Each of the feeder's four posts needs a piece at its lower end that passes the machine's weight to a levelling foot. The post is stainless tube, 75 mm wide and 50 deep, with 6 mm walls and outer corners of 9. Take its inner face, toward the machine's middle, as datum. The foot's M20 stem stands upright 20 mm in front of that face, on the post's centre line. It runs in an M20 nut above your piece (30 across flats) and is locked by a second one below. About 500 kg rests on the four feet; on an uneven floor two of them carry it all, so allow 2.5 kN on one. The hall is dry, but the machine is wiped with wet cloths, and no water may stay in the tube. We need 240 a year.

The load acts 20 mm in front of the post, so this is a short cantilever: 2,500 N x 20 mm = 50,000 N mm at the post's face. A plate 75 mm wide and 10 thick has a section modulus of 1,250 mm³ there, which gives 40 MPa. That is low for 304, which also welds to the stainless post without paint.

A flat laser-cut plate is enough. Its outer end follows the post's outline, with the same 9 mm corners, and closes the tube. Its inner end runs 28 mm past the stem's axis, so that 13 mm of plate is left beside the nut for a weld; the free corners are rounded to 20. The stem passes through a hole of 22. The nut carries the thread, so the plate needs none. A hole of 10 in the middle of the post's bore drains it.

The model, in build123d:

```python
"""Post foot. The levelling foot runs in a nut that is welded on it, and is locked by another below.
x runs outward from the machine's middle, so the post's inner face lies at x = 680; the plate's top, on which the post stands, is z = 0."""

import math
from build123d import *

POST_W = 75
POST_D = 50
POST_CORNER = 9
POST_IN = 680
POST_OUT = POST_IN + POST_D
FOOT_AT = 660
POST_FOOT_T = 10
Z = Vector(0, 0, 1)
LOW = (Align.CENTER, Align.CENTER, Align.MIN)
CLEAR = {4: 4.5, 5: 5.5, 6: 6.6, 8: 9, 10: 11, 12: 13.5, 16: 17.5, 20: 22}


def sin(a):
    return math.sin(math.radians(a))


def tan(a):
    return math.tan(math.radians(a))


def on(at, way=Z):
    """A place at a point, with its z along way."""
    return Location(Plane(origin=Vector(at), z_dir=Vector(way)))


def rounded(points):
    """Start, middle and end of the arc at each corner (x, y) or (x, y, radius)."""
    corners = []
    for before, here, after in zip(points[-1:] + points[:-1], points, points[1:] + points[:1]):
        p, r = Vector(*here[:2]), here[2] if len(here) > 2 else 0
        a, b = (Vector(*before[:2]) - p).normalized(), (Vector(*after[:2]) - p).normalized()
        half = a.get_angle(b) / 2
        corners.append((p + a * (r / tan(half)), p + (a + b).normalized() * (r / sin(half) - r), p + b * (r / tan(half))) if r else (p, p, p))
    return corners


def outline(points):
    """A face from corners (x, y) or (x, y, radius)."""
    corners, edges = rounded(points), []
    for (start, middle, end), following in zip(corners, corners[1:] + corners[:1]):
        if start != end:
            edges.append(Edge.make_three_point_arc(start, middle, end))
        if (following[0] - end).length > 1e-6:
            edges.append(Edge.make_line(end, following[0]))
    face = Face(Wire(edges))
    return face if face.normal_at().Z > 0 else -face


def boss(points, d, way, length, mode=Mode.ADD):
    """Adds rounds that start at points and run along way."""
    with Locations(*[on(p, way) for p in points]):
        Cylinder(d / 2, length, align=LOW, mode=mode)


def drill(points, d, way, depth):
    boss(points, d, way, depth, Mode.SUBTRACT)


def prism(face, plane, start, end, mode=Mode.ADD):
    """Extrudes a face, drawn on a plane, between two distances from it."""
    extrude(plane.offset(start) * face, end - start, dir=plane.z_dir, mode=mode)


with BuildPart() as foot:
    prism(outline([(FOOT_AT - 28, -POST_W / 2, 20), (POST_OUT, -POST_W / 2, POST_CORNER), (POST_OUT, POST_W / 2, POST_CORNER),
                   (FOOT_AT - 28, POST_W / 2, 20)]), Plane.XY, -POST_FOOT_T, 0)
    drill([(FOOT_AT, 0, 0)], CLEAR[20], -Z, POST_FOOT_T)
    drill([(POST_IN + POST_D / 2, 0, 0)], 10, -Z, POST_FOOT_T)  # drain

result = foot.part
```
